Students must be kept away from a turning wheel and belt drive, yet a technician should uncover them quickly. The cover spans one sector of a round robot; dimensions are from the robot's upright axis and the floor, on the drive's centre line. It stands on a steel rim of 219 mm outer radius, top edge 77 mm high. A lug on the rim offers an M3 thread 93.5 mm high, its face 215.6 mm out. Inward, a deck ends 94 mm out, its top 187 mm high. Walls stand 68 mm to each side, their tops falling from 179 mm high at 128 mm out to 160 mm high at 202 mm out. The screw slots in these walls, up to 160 mm high, and handles up to 158 mm high must stay free from outside. Inside, motor plugs reach 172 mm high, up to 144 mm out. A controller lies above, from 192 mm up. 900 a year, indoors.

A closed box would hide the wall slots, so the cover is a domed roof with short side skirts and a full outer wall. The skirts end on a slope from 170 mm high down to 158.5 mm, just over the handles. At the outer end they run down to the rim as pillars.

The roof is part of a sphere of 730 mm radius. It stays below 192 mm and leaves about 12 mm over the motor plugs. The skin is 2.5 mm ABS, with 2.2 mm sides that pass outside the walls. A raised, tapered pad runs along the top.

The double curvature and 900 pieces a year suit injection moulding. Everything opens toward the lower edge, and the outline has 1 degree of draft, so the halves part there without slides. Only the screw hole is drilled afterwards, because it lies across the mould's opening.

The inner end laps 1 mm over the deck, the sides straddle the walls and the outer wall stands on the rim. One M3 screw is then enough to hold it.

The lap has to allow for the draft, which moves the inner end 1.9 mm outward over the 110 mm from the rim's height up to the deck. Set 93 mm out at the rim's height, the end would stop 0.9 mm short of the deck. It is therefore set at 91 mm, which brings it to 92.9 mm out at the deck's height.

The lap also needs room below it. The deck's top is flat for 26.6 mm to each side and bends down beyond. At the edges of that flat part the plain dome's underside would lie 0.1 mm too low and touch the deck. So the hollow under the pad runs out through the inner end, which leaves about 2 mm over the flat top, too little for a finger.

The model, in build123d:

```python
"""Drive cover."""

from functools import cache
from build123d import *

CLEAR = {3: 3.4, 4: 4.5, 5: 5.5, 6: 6.6}
RIM_TOP = 77
COVER_SCREW_Z = 93.5
SKIN, DRAFT, DOME_R = 2.5, 1, 730
COVER_R, COVER_HALF, COVER_APEX, COVER_SIDE_T = 218.5, 72.5, 196, 2.2
COVER_CORNER_U, COVER_NECK, COVER_TONGUE_U = 122, (37, 101.5), 91  # the draft brings the tongue's end to 92.9 at the deck's height
COVER_SKIRT, COVER_PILLAR = ((126, 170), (187, 158.5)), 189.5
PAD_APEX, PAD_DOME_R, PAD_INNER, PAD_OUTER = 195.5, 1150, (35.5, 80), (25, 193)
LOW = (Align.CENTER, Align.CENTER, Align.MIN)


def both_sides(points):
    """A closed outline from its right half."""
    return [*points, *((-x, y) for x, y in reversed(points))]


@cache
def dome(apex, radius=DOME_R):
    """All that lies under a spherical dome."""
    reach = 240
    with BuildPart() as under:
        with BuildSketch(Plane.XZ):
            with BuildLine():
                arc = CenterArc((0, apex - radius), radius, 90, -20)
                Polyline(arc @ 1, ((arc @ 1).X, -reach), (0, -reach), (0, apex))
            make_face()
        revolve()
    return under.part.rotate(Axis.Z, -90)


def drafted(plan, low, high, angle=DRAFT):
    """A plan raised from low to high; its sides lean in by the angle."""
    with BuildPart() as block:
        extrude(Plane.XY.offset(low) * plan, high - low, dir=(0, 0, 1))
        draft([f for f in block.faces() if abs(f.normal_at().Z) < 0.5], Plane.XY.offset(low), angle)
    return block.part


def plan_of(points, radius=None):
    """A polygon, cut off by a circle about the robot's centre if a radius is given."""
    area = sum(a[0] * b[1] - a[1] * b[0] for a, b in zip(points, [*points[1:], points[0]]))
    with BuildSketch() as plan:
        Polygon(*(points if area > 0 else points[::-1]), align=None)
        if radius:
            with Locations(Rot(0, 0, -90 if max(y for _, y in points) > radius else 90)):
                Circle(radius, mode=Mode.INTERSECT)
    return plan.sketch


def cover_pad(inset):
    (t0, u0), (t1, u1) = PAD_INNER, PAD_OUTER
    with BuildSketch() as plan:
        add(plan_of(both_sides([(t0 - inset, -u0), (t1 - inset, inset - u1)])))
        fillet(plan.vertices().group_by(Axis.Y)[0], 3.5 - inset)
    return drafted(plan.sketch, 165, 200, 4) & dome(PAD_APEX - inset, PAD_DOME_R - inset)


def outer_corners(cover):
    return cover.edges().filter_by(lambda e: e.center().Y < -140 and e.center().Z > RIM_TOP + 5 and (abs(e.center().X) > 60 or e.center().Y < -205))


@cache
def cover_skin():
    outline = both_sides([(COVER_NECK[0], -COVER_TONGUE_U), (COVER_NECK[0], -COVER_NECK[1]), (COVER_HALF, -COVER_CORNER_U), (COVER_HALF, -240)])
    block, pad, top = drafted(plan_of(outline, COVER_R), RIM_TOP, 200), cover_pad(0), dome(COVER_APEX)
    with BuildPart() as skin:
        add(top)
        add(pad)
        add(block, mode=Mode.INTERSECT)
        fillet(outer_corners(skin), 2)
    return skin.part


@cache
def cover_room():
    """The hollow, open toward the robot's centre, with the window in each side."""
    (u0, z0), (u1, z1) = COVER_SKIRT
    side = COVER_HALF - COVER_SIDE_T
    outline = both_sides([(COVER_HALF + 8, 8 - COVER_TONGUE_U), (COVER_HALF + 8, -u0 - 1.7), (side, -u0 - 1.7), (side, -240)])
    block = drafted(plan_of(outline, COVER_R - SKIN), RIM_TOP, 200) & dome(COVER_APEX - SKIN, DOME_R - SKIN)
    pad = cover_pad(SKIN)  # runs out through the inner end, to clear the deck
    with BuildPart() as room:
        add(block)
        fillet(outer_corners(room), 0.8)
        add(pad)
        with BuildSketch(Plane.YZ):
            Polygon((-COVER_PILLAR, RIM_TOP), (-u0 + 5, RIM_TOP), (-u0 + 5, z0 + 1), (-u1, z1), align=None)
        extrude(amount=COVER_HALF + 4, both=True)
    return room.part


skin, room = cover_skin(), cover_room()
with BuildPart() as cover:
    add(skin)
    add(room, mode=Mode.SUBTRACT)
    with Locations(Plane.XZ.offset(COVER_R - 6)), Locations((0, COVER_SCREW_Z)):
        Cylinder(CLEAR[3] / 2, 8, align=LOW, mode=Mode.SUBTRACT)

result = cover.part
```
